A robot joint's electronics need a cover that a fitter can take off, proof against dust and splashes; three go on each arm, 3,000 a year. Heights count from the joint's output face along its axis: four posts with M3 threads end at 148 mm, on a 103 mm circle at 45° to the side port, and wire loops rise to about 151 mm. The cover meets a soft gasket 1.5 mm thick, flush with the housing, whose upper edge is a shallow arc at 103 mm behind, 128 mm at the sides and 147 mm over the port; its outside is 120.2 mm across at the lowest point and narrows by 1° a side, and the housing's own lip inside it stops 2.1 mm below that edge.

The cover carries little load but has an awkward slanted edge, and 3,000 a year justify a mould. PC-ABS takes knocks and needs no paint.

- The wall is 3 mm and follows the gasket's 1° slope, which is also the mould's draft.
- A lip 1.5 mm thick reaches 1.5 mm down inside the gasket. It centres the cover and leaves 0.6 mm to the housing's lip, so the gasket takes the squeeze.
- The end stands at 159 mm. Its ceiling, at 155.7 mm, clears the wires by more than 4 mm.
- Four notches 8.5 mm deep bring the screw seats down to the posts, with 2.5 mm of plastic under each head. They open outward, so the screws are easy to find, and the heads stay sunk.
- Notch walls are about 2 mm, thinner than the shell.
- The outer edge has a 9 mm radius, because people work beside the arm.
- A round panel is sunk 0.8 mm into the end.

The model, in FreeCAD:

```python
"""Large cap."""

import FreeCAD as App
import Part
from FreeCAD import Vector
from math import cos, radians, sin, tan

belly_d, length = 120.8, 159
rim, cap_rim = (86, 118, 144), (103, 128, 147)  # heights behind, at the side and over the port
cap_edge, panel_d, cap_pcd, cap_angles = 9, 88, 103, (45, 135, 225, 315)
BAND_T, CAP_WALL, CAP_TOP, PANEL_DEPTH, NOTCH_W, NOTCH_DEPTH = 1.5, 3, 2.5, 0.8, 7, 8.5
CAP_LIP = 1.5
DRAFT = 1
clearance = 3.4  # for M3


def polar(r, angle, z=0):
    return Vector(r * cos(radians(angle)), r * sin(radians(angle)), z)


def above(lift=0):
    """All that lies above a slanted rim."""
    r, reach = belly_d / 2, belly_d / 2 + 30

    def height(x):
        return (lift + cap_rim[1] + (cap_rim[2] - cap_rim[0]) / 2 * x / r
                + ((cap_rim[0] + cap_rim[2]) / 2 - cap_rim[1]) * (x / r) ** 2)

    start, middle, end = [Vector(x, -reach, height(x)) for x in (-reach, 0, reach)]
    slant = Part.Arc(start, middle, end).toShape()
    corners = [end, Vector(reach, -reach, length + 40), Vector(-reach, -reach, length + 40), start]
    wire = Part.Wire([slant] + Part.makePolygon(corners).Edges)
    return Part.Face(wire).extrude(Vector(0, 2 * reach, 0))


def cap_cone(inset, top, edge=0):
    """A drafted round body, its top edge rounded by edge."""
    foot = rim[0] - 3

    def lean(z):
        return belly_d / 2 - inset - (z - rim[0]) * tan(radians(DRAFT))

    cone = Part.makeCone(lean(foot), lean(top), top - foot, Vector(0, 0, foot))
    if edge:
        cone = cone.makeFillet(edge, [e for e in cone.Edges if e.CenterOfMass.z > top - 0.01])
    return cone


def slot(r, z):
    """A radial slot's outline, its end arcs of radius r."""
    near, far = cap_pcd / 2, cap_pcd / 2 + 12
    up = Vector(0, 0, 1)
    return Part.Wire([
        Part.makeCircle(r, Vector(near, 0, z), up, 90, 270),
        Part.makeLine(Vector(near, -r, z), Vector(far, -r, z)),
        Part.makeCircle(r, Vector(far, 0, z), up, 270, 450),
        Part.makeLine(Vector(far, r, z), Vector(near, r, z)),
    ])


def cap_notches(width, depth):
    height = depth + 1
    bottom = slot(width / 2, length - depth)
    top = slot(width / 2 + height * tan(radians(2)), length - depth + height)
    notch = Part.makeLoft([bottom, top], True, True)
    return [notch.rotated(Vector(0, 0, 0), Vector(0, 0, 1), angle) for angle in cap_angles]


def cap_outside():
    body = cap_cone(0, length, cap_edge)
    panel = Part.makeCone(panel_d / 2, panel_d / 2 + 2, PANEL_DEPTH, Vector(0, 0, length - PANEL_DEPTH))
    body = body.cut(panel).common(above())
    for notch in cap_notches(NOTCH_W, NOTCH_DEPTH):
        body = body.cut(notch)
    return body


def cap_room():
    room = cap_cone(CAP_WALL, length - PANEL_DEPTH - CAP_TOP, cap_edge - CAP_WALL)
    for notch in cap_notches(NOTCH_W + 4, NOTCH_DEPTH + CAP_TOP):
        room = room.cut(notch)
    return room


part = cap_cone(BAND_T, length)  # this lip slips into the stretched band, which centres the cap
part = part.common(above(-CAP_LIP))
part = part.cut(above(0.5))
part = part.fuse(cap_outside()).removeSplitter()
part = part.cut(cap_room())
for angle in cap_angles:
    place = polar(cap_pcd / 2, angle, length - NOTCH_DEPTH - CAP_TOP)
    part = part.cut(Part.makeCylinder(clearance / 2, CAP_TOP, place))

result = part.removeSplitter()
Part.show(result)
```
